- Job: the fixed cross member of a trailer's rubber-sprung axle. Each wheel's swing arm turns a square bar inside it, against rubber.
- Bars: 44.45 mm square, corners R3, one from each end, reaching to 25 mm from the middle. Unloaded, they stand at 45 degrees to the member.
- Rubber: four round cords, 27 mm in diameter, running the full length in the corners. They should be squeezed by about a quarter with the bars unloaded.
- Swing arms: inner faces 580 mm either side of the middle; they must turn freely.
- Hangers: two upright plates, 547 mm either side of the middle, cut to suit the outline.
- A flat brake-cable bracket, 126 mm wide, sits on the front face at the middle.
- Load: 6 kN per wheel, 715 mm from the middle, on arms 140 mm long; three times that on bumps.
- Road spray and salt. 300 a year.

The bars and cords set the bore. In a 66.7 mm square, with the bar at 45 degrees, each corner leaves room for a 20.6 mm circle, so a 27 mm cord is squeezed by 24%. The bar's corners still pass the walls.

A 76.2 mm square tube with a 4.76 mm wall gives that bore. It is plain S235, sawn to length, and its flat faces suit the hangers and the cable bracket. Against the salt it is hot-dip galvanized inside and out, after these are welded on and before the rubber goes in.

At the hangers, bending is 6,000 x 168 / 28,400 = 35 MPa. The arm's 840 N m adds 17 MPa of shear. Three times both, 106 and 52 MPa, act together like a pull of √(106² + 3 x 52²) = 139 MPa, which stays below the 235 MPa yield.

The length is 1,154 mm, which leaves 3 mm to each swing arm.

The model, in build123d:

```python
"""Axle tube."""

from math import radians, sin, tan
from build123d import *

PLATE = 4.76
AXLE_TUBE = 76.2
AXLE_HALF = 577


def pair(size, middle=0):
    return middle - size, middle + size


def wall(y):
    """x and z; what is drawn here grows toward -y."""
    return Plane.XZ.offset(-y)


def run_of(points, radii, closed):
    """Lines from point to point, with an arc of the given radius at each corner."""
    stops = []
    for k, (corner, r) in enumerate(zip(points, radii)):
        if not r:
            stops.append([corner])
            continue
        back, ahead = (points[k - 1] - corner).normalized(), (points[(k + 1) % len(points)] - corner).normalized()
        half = radians(back.get_angle(ahead)) / 2
        stops.append([corner + back * (r / tan(half)), corner + (back + ahead).normalized() * (r / sin(half) - r), corner + ahead * (r / tan(half))])
    edges = []
    for here, there in zip(stops, stops[1:] + stops[:1] * closed):
        if len(here) == 3:
            edges.append(Edge.make_three_point_arc(*here))
        if (there[0] - here[-1]).length > 1e-4:
            edges.append(Edge.make_line(here[-1], there[0]))
    return Wire(edges)


def outline(points, plane=Plane.XY):
    """A closed sketch; a third number rounds that corner."""
    if sum(a[0] * b[1] - a[1] * b[0] for a, b in zip(points, [*points[1:], points[0]])) < 0:
        points = points[::-1]
    return plane * Face(run_of([Vector(p[0], p[1]) for p in points], [p[2] if len(p) > 2 else 0 for p in points], True))


def oblong(u0, u1, v0, v1, r=0, plane=Plane.XY):
    return outline([(u0, v0, r), (u1, v0, r), (u1, v1, r), (u0, v1, r)], plane)


def centred(w, h, r=0, plane=Plane.XY, at=(0, 0)):
    return oblong(*pair(w / 2, at[0]), *pair(h / 2, at[1]), r, plane)


def box_section(w, h, t, r, plane):
    return centred(w, h, r, plane) - centred(w - 2 * t, h - 2 * t, r - t, plane)


with BuildPart() as p:
    extrude(box_section(AXLE_TUBE, AXLE_TUBE, PLATE, 2 * PLATE, wall(0)), AXLE_HALF, both=True)

result = p.part
```
